When a breaker truck is cranked out of its cubicle, the drive screw pulls backwards on its front bearing, and a collar on the screw must pass that pull to the bearing's flange. The flange is 39 mm across; its front face is the datum. The screw's journal is 24.94 mm and ends 12.5 mm in front. There the collar also stops a lock plate that the operator presses in; the plate's star-shaped hole reaches 12.0 mm from the axis. A spring beside the screw comes within 23 mm of the axis. The pull is 3 kN, or 7.5 kN when the crank is forced against its stop. The screw must turn freely, and the collar must come off for service. One per truck, 600 a year.

A plain ring does both jobs. Its outside of 40 mm covers the bearing's flange and clears the spring by 3 mm. It also leaves a face from 12.5 to 20 mm radius for the lock plate, just outside that plate's hole. The length of 12.3 mm gives the screw 0.2 mm of play at this end.

The bore is reamed to 25 mm for a close slip on the journal. A 5 mm cross hole, 6 mm from the front, takes a spring pin through collar and screw, which can be driven out again. At 7.5 kN the pin presses on two walls of 7.5 mm: 7500 / (5 × 15) = 100 MPa, which the steel carries. Free-cutting bar suits a part that is drilled, reamed and parted off; zinc protects it.

The part in CadQuery (millimetres):

```python
"""Screw collar. z = 0 is its front face, 12.5 mm in front of the bearing's flange; z runs back towards the flange."""

import cadquery as cq

SLEEVE_Y = (-16, 50)
LOCK_Y = -50
LOCK_T = 6
LOCK_TRAVEL = 12
COLLAR_Y = LOCK_Y + LOCK_T + LOCK_TRAVEL


def make_tube(outside, bore, length):
    return cq.Workplane("XY").circle(outside / 2).circle(bore / 2).extrude(length)


collar = make_tube(40, 25, SLEEVE_Y[0] - 3.7 - COLLAR_Y)
cross_hole = cq.Workplane("YZ").center(0, 6).circle(5 / 2).extrude(40, both=True)

result = collar.cut(cross_hole)
```
